Driven by a motor at up to 1,444 rpm for 50 mL/min, this shaft turns a pump's ball screw through a 60-tooth bronze wheel of module 1.5, and it must hold the loaded piston still when the power is off. The wheel's axis crosses 53.75 mm away, and lengths along the shaft count from there: 6003 bearings (17 mm bore, 10 mm wide) have their inner sides at 50 mm each way, and on the motor side a coupling hub of 10 mm bore reaches from 66 to 77 mm, with its set screw at 71.5 mm. The wheel pushes the shaft toward the motor with up to 733 N (33 N m on a 45 mm radius), a felt oils the thread, and 400 shafts are made a year.

Holding without a brake asks for a flat thread. A single start of module 1.5 on a 17.5 mm pitch diameter has a lead angle of atan(1.5 / 17.5) = 4.9 degrees, which holds as long as friction stays above about 0.08. That diameter also gives the 53.75 mm centre distance with a 90 mm wheel.

The flanks slide whenever the worm turns, so they must be hard and smooth against the bronze. The shaft is turned from 31CrMoV9, the thread is cut, and after nitriding the journals are ground and the flanks polished.

The thread is 30 mm long. A 13.5 mm neck at each end lies just under its 13.75 mm root, so the cutter runs out freely. Beyond the necks the shaft is 20 mm thick and ends in shoulders 100 mm apart; the one on the motor side passes the thrust to its bearing. The journals are 17.01 mm, a light press fit. The 9.98 mm tail has a flat 11 mm long for the coupling's set screw.

The model, in build123d:

```python
"""Worm."""

import math
from build123d import *

PRESS = 0.01  # interference of the bearings' rings
BLOCK_D = 100
MODULE = 1.5
PRESSURE_ANGLE = 20
WORM_D = 17.5  # lead angle 4.9 degrees: once at rest, it holds the piston with the motor off
WORM_LEAD = math.pi * MODULE
SHAFT_D = 17
WORM_HALF, WORM_NECK, WORM_COLLAR, WORM_END = 15, (13.5, 28), (20, BLOCK_D / 2), 60
MOTOR_SHAFT, SHAFT_FLAT, WORM_TAIL = 10, 4.5, 77
COUPLING_HUB = 11


def outline(points, plane=Plane.XZ):
    """A closed sketch; a third number rounds that corner."""
    with BuildSketch() as sketch:
        Polygon(*[p[:2] for p in points], align=None)
        for x, y, radius in [p for p in points if len(p) == 3]:
            fillet(sketch.vertices().sort_by_distance((x, y, 0))[0], radius)
    return plane * sketch.sketch


def solid_section(profile, bore=0):
    """The half section inside a turned outline of (radius, z)."""
    return outline([(bore / 2, profile[0][1]), *profile, (bore / 2, profile[-1][1])])


JOURNAL, TAIL_R = (SHAFT_D + PRESS) / 2, MOTOR_SHAFT / 2 - 0.01
WORM_SIDE = [(WORM_D / 2 + MODULE, WORM_HALF), (WORM_NECK[0] / 2, WORM_HALF), (WORM_NECK[0] / 2, WORM_NECK[1]), (WORM_COLLAR[0] / 2, WORM_NECK[1]),
             (WORM_COLLAR[0] / 2, WORM_COLLAR[1]), (JOURNAL, WORM_COLLAR[1]), (JOURNAL, WORM_END - 0.5), (JOURNAL - 0.5, WORM_END)]
WORM = [(TAIL_R - 0.5, -WORM_TAIL), (TAIL_R, 0.5 - WORM_TAIL), (TAIL_R, -WORM_END), *[(r, -z) for r, z in reversed(WORM_SIDE)], *WORM_SIDE]
WORM_ROOT = WORM_D / 2 - 1.25 * MODULE


def worm_gap(radius):
    """Width of the worm's groove at a radius."""
    return WORM_LEAD / 2 + 2 * (radius - WORM_D / 2) * math.tan(math.radians(PRESSURE_ANGLE))


def shaft_flat():
    """What is cut away for a coupling's set screw, at a shaft's end on z = 0."""
    with BuildPart() as flat:
        with Locations((0, -SHAFT_FLAT - 1)):
            Box(MOTOR_SHAFT, 2, 2 * COUPLING_HUB)
    return flat.part


over, turns = WORM_D / 2 + MODULE + 0.2, 4
section = outline([(r, s * worm_gap(r) / 2) for r, s in ((WORM_ROOT, -1), (over, -1), (over, 1), (WORM_ROOT, 1))])
turn = sweep(section, Helix(WORM_LEAD, WORM_LEAD, WORM_D / 2), is_frenet=True)
with BuildPart() as worm:
    revolve(Rot(0, 0, 90) * solid_section(WORM))
    for k in range(-turns, turns):
        add(Pos(0, 0, k * WORM_LEAD) * turn, mode=Mode.SUBTRACT)
    add(Pos(0, 0, -WORM_TAIL) * shaft_flat(), mode=Mode.SUBTRACT)

result = worm.part
```
